An aircraft's payload box is a folded sheet channel, 160 mm wide and 62 mm high outside, with walls of 1.2 mm; its outer corners have radii of 7.2 mm at the top and 3.2 mm at the bottom. The top is open between two flanges that turn inward and end 117.6 mm apart; a flat lid lies on them, flush with the sheet's end. Each end needs a closure that keeps out the airstream, which at 40 m/s presses on it with about 10 N, and that stiffens the open end of the sheet. Stowed propeller blades stop 16 mm beyond the sheet's end. They swing in on arcs, their tips 185 mm from pivots that stand 169 mm inside that end and 43 mm to each side of the box's middle. Two closures per aircraft make 100 a year.

With only 10 N of air load, this closure needs little strength; it needs a close fit all round a folded section. Sintered PA12 gives the step and the different corner radii without a tool, and takes paint to match the box.

The cap stands 8 mm proud of the sheet, which leaves 8 mm to the stowed blades and 4.7 mm where their tips swing past its side edge. Its outer edge is rounded to 3 mm. Behind it, a plug reaches 6 mm into the box with 0.1 mm to the sheet for adhesive, so the bond holds the sheet's walls in place and no screws are needed. Sintering holds the plug's width of 157.4 mm only to about ±0.5 mm, so each plug is tried in its box and, where tight, sanded by up to 0.25 mm a side before bonding.

A pad on the plug's top seals the box between the flanges. Without it the plug would lie 1.3 mm below the lid there, too far for the adhesive film, and the cap would meet the lid only edge to edge. The pad is 116.6 mm wide, 1.2 mm high and 6 mm long, which leaves 0.1 mm to the lid for adhesive. A bead of adhesive fills the 0.5 mm between the pad and each flange.

The piece is hollowed from the inside: the end face is 1.4 mm thick and the plug's wall 1.3 mm, or 2.5 mm with the pad. The hollow is open at the back, so loose powder falls straight out.

CAD program (build123d, mm):

```python
"""Box end."""

from build123d import *

BELLY = 172
SHELL = 1.4
BOX_W = 160
BOX_TOP = 235
BOX_END = 8
BOX_T = 1.2
BOX_R = 6
BOX_FLANGE = 14
LID_T = 1
GLUE = 0.1
CUT = Mode.SUBTRACT
BOX_H = BOX_TOP - LID_T - BELLY
BOX_LOW_R = 2
PAD_W = BOX_W - 2 * (BOX_FLANGE + BOX_R + BOX_T + 0.5)  # 0.5 mm short of each flange

def section(inset):
    with BuildSketch() as outline:
        with Locations((0, BOX_H / 2)):
            Rectangle(BOX_W - 2 * inset, BOX_H - 2 * inset)
        fillet(outline.vertices().group_by(Axis.Y)[-1], BOX_R + BOX_T - inset)
        fillet(outline.vertices().group_by(Axis.Y)[0], max(BOX_LOW_R + BOX_T - inset, 0.8))
    return outline.sketch

with BuildPart() as end:
    extrude(section(0), amount=BOX_END)
    fillet(end.edges().group_by(Axis.Z)[-1], 3)
    extrude(section(BOX_T + GLUE), amount=-6)  # plugs into the box
    with Locations((0, BOX_H - GLUE - BOX_T / 2, -3)):
        Box(PAD_W, BOX_T, 6)  # seals against the lid, between the flanges
    extrude(Pos(0, 0, -6) * section(BOX_T + SHELL), amount=6 + BOX_END - SHELL, mode=CUT)

result = end.part
```
